Four of these in each robot, forty a year, hold the slanted corners of a thin sheet cover to a flat deck. Take as datum the line where the cover's inner face meets the deck's top: the cover rises inboard from it at 49.4° to the deck, and a 4.5 mm hole for an M4 screw from below lies 24 mm inboard. The whole cover weighs about 1.8 kg and hangs on eight brackets; it must come off often, with no access from above, and its outer face must stay unmarked.

An unmarked outside rules out screws through the cover, so one leg is bonded to its inner face and the other is screwed to the deck. The bracket is a strip of 1.52 mm 5052-H32, laser-cut and bent to the 49.4° between the two faces.

Both legs are 34 mm long, measured from the datum line, and 24 mm wide. After the bend, about 27 × 24 = 650 mm² stays flat for the adhesive, ample for a share of 1.8 kg. The inside radius is 1.6 mm, about one thickness.

A 5.4 mm hole, 24 mm from the datum line and so 20.3 mm from the rounded heel, takes a self-clinching M4 nut. The nut is captive, so the screw goes in from below with one tool, and steel threads stand up to frequent removal. The bracket is symmetrical across its width, so one piece fits all four corners.

The part in FreeCAD (millimetres):

```python
"""Corner bracket."""

import math
import FreeCAD as App
import Part
from FreeCAD import Vector

SHELL_H = 202
RIM, ROOF = (525, 294, 281), (315, 158, 162)  # half length, half length of the flank, half width
SWEEP = 32  # of the corner facets, in plan
TAB_T, TAB_R, TAB_W, TAB_LEG, TAB_HOLE = 1.52, 1.6, 24, 34, 24  # brackets inside the shell
CLINCH_HOLE = 5.4  # self-clinching nut M4


def polar(r, angle):
    return Vector(r * math.cos(math.radians(angle)), r * math.sin(math.radians(angle)), 0)


def angle_section(angle, legs, t, r):
    """A strip bent to that inner angle. Its outer faces meet at the origin, and the first leg lies along +x."""
    way, inward = polar(1, angle), polar(t, angle - 90)
    setback = (r + t) / math.tan(math.radians(angle / 2))  # from the origin to where the bend starts
    center = Vector(setback, r + t, 0)
    outer = [Vector(setback, 0, 0), center - polar(r + t, angle / 2), way * setback]
    inner = [way * setback + inward, center - polar(r, angle / 2), Vector(setback, t, 0)]
    ends = [Vector(legs[0], 0, 0), Vector(legs[0], t, 0), way * legs[1] + inward, way * legs[1]]
    strip = Part.Wire([
        Part.Arc(*outer).toShape(),
        Part.makeLine(outer[2], ends[3]),
        Part.makeLine(ends[3], ends[2]),
        Part.makeLine(ends[2], inner[0]),
        Part.Arc(*inner).toShape(),
        Part.makeLine(inner[2], ends[1]),
        Part.makeLine(ends[1], ends[0]),
        Part.makeLine(ends[0], outer[0]),
    ])
    # stand the section up in the XZ plane
    strip.rotate(Vector(0, 0, 0), Vector(1, 0, 0), 90)
    return Part.Face(strip)


def facet_slope(heading):
    run = Vector(RIM[1] - ROOF[1], RIM[2] - ROOF[2], 0).dot(polar(1, heading))
    return math.degrees(math.atan2(SHELL_H, run))


heading = 90 - SWEEP

section = angle_section(facet_slope(heading), (TAB_LEG, TAB_LEG), TAB_T, TAB_R)
section.translate(Vector(0, -TAB_W / 2, 0))
tab = section.extrude(Vector(0, TAB_W, 0))
tab = tab.cut(Part.makeCylinder(CLINCH_HOLE / 2, TAB_T, Vector(TAB_HOLE, 0, 0)))

result = tab
Part.show(result)
```
